Behind the nose of a toy quadcopter, this part holds a 1 g camera on the axis of a 15.5 mm hole and gives it a clear view at least 100° wide. Taking the nose's outer face as datum, the wall splits level with the lens axis into a lower shell, 0.95 mm thick, into which the part is laid first, and a canopy that closes later; the camera has a 7 mm barrel from 1.7 to 8.5 mm behind the face, 4 mm of glass with its edge 2.2 mm behind the face, and a base 8.5 mm square behind it, which must stay level. A trim ring with a 14.1 mm hole, 16.6 mm across and 1.1 mm thick, has to sit centred on the outside. The craft can fall 1 m onto its nose, and 100,000 are made each year.

Camera, wall and ring share one axis, so a single ABS moulding locates all three. A 15 mm neck fills the hole in the nose. In front, a 14 mm spigot centres the trim ring, which stops on the neck's shoulder. Behind the wall, two lugs reach 8.4 mm from the axis. They lie below the axis, so they hook behind the lower shell before the canopy is on.

The camera's barrel enters a 7.1 mm bore from behind. Three small ribs bite it by 0.05 mm and take up its tolerance. Its base stops on the end of the tube, and two cheeks 8.6 mm apart keep it level.

The mouth opens to a radius of 6.2 mm at 0.8 mm in front of the face. A ray at 50° from the edge of the glass, about 2.2 mm behind the face, is then at 2 + 3 × tan 50° = 5.6 mm, so the view is clear.

The model, in build123d:

```python
"""Lens hood. The nose's outer face is z = 0; z points ahead along the lens axis, and y up. The ring stops on its shoulder. The camera's base stops on the end of its tube, between two cheeks"""

import math
from build123d import *

LEFT = 1
RIGHT = -1
SHELL = 0.95
HOOD_R, HOOD_NECK_R, HOOD_FLANGE_R = 7, 7.5, 8.4
HOOD_KEY, CRUSH_D, CRUSH = (4, 1.5), 1, 0.05  # width and reach of the cheeks that clock the camera; three crush ribs grip its barrel
CAMERA_BARREL = 7
CAMERA_BASE = 8.5
CAMERA_FRONT = 1.7
CAMERA_NECK = 8.5


def turned(*points):
    """A solid of revolution about z from its half section (r, z)."""
    return Solid.revolve(Plane.XZ * Face(Wire.make_polygon(points)), 360, Axis.Z)


def rib(x0, x1, y0, y1, root, tip, draft=0.6):
    """An upright block that narrows from the height root to the height tip."""
    lean = abs(tip - root) * math.tan(math.radians(draft))
    x0, x1, y0, y1 = *sorted((x0, x1)), *sorted((y0, y1))
    return Solid.make_loft([Wire.make_polygon([(x0 + e, y0 + e, z), (x1 - e, y0 + e, z), (x1 - e, y1 - e, z), (x0 + e, y1 - e, z)]) for z, e in ((root, 0), (tip, lean))], ruled=True)


bore, back, cheek = CAMERA_BARREL / 2 + 0.05, -SHELL - 0.2, CAMERA_BASE / 2 + 0.05
with BuildPart() as hood:
    with BuildSketch(Plane.XZ):
        Polygon((HOOD_R, 0), (HOOD_R - 0.01, 0.55), (HOOD_R - 0.25, 0.8), (6.2, 0.8), (5.9, 0), (5, -0.2), (4.7, -1.1), (bore, -1.4), (bore + 0.06, 0.3 - CAMERA_NECK), (bore + 0.3, -CAMERA_NECK), (bore + 1, -CAMERA_NECK),
                (bore + 1.1, back - 1.3), (HOOD_NECK_R, back - 1), (HOOD_NECK_R, 0), align=None)
    revolve(axis=Axis.Z)
    with PolarLocations(CAMERA_BARREL / 2 - CRUSH + CRUSH_D / 2, 3, 90):
        add(turned((0, -CAMERA_FRONT), (CRUSH_D / 2, -CAMERA_FRONT), (CRUSH_D / 2 - 0.1, 1 - CAMERA_NECK), (0, 1 - CAMERA_NECK)))
    for side in (LEFT, RIGHT):
        add(rib(side * (cheek - 0.07), side * (cheek + 1.2), -HOOD_KEY[0] / 2, HOOD_KEY[0] / 2, back - 0.8, -CAMERA_NECK - HOOD_KEY[1]))
    with BuildSketch(Plane.XY.offset(back)):  # lugs behind the lower shell's nose
        Circle(HOOD_FLANGE_R)
        Circle(HOOD_R - 0.5, mode=Mode.SUBTRACT)
        with Locations((0, -3.5)):
            Rectangle(2 * HOOD_FLANGE_R + 1, 5, mode=Mode.INTERSECT)
    extrude(amount=-1)

result = hood.part
```
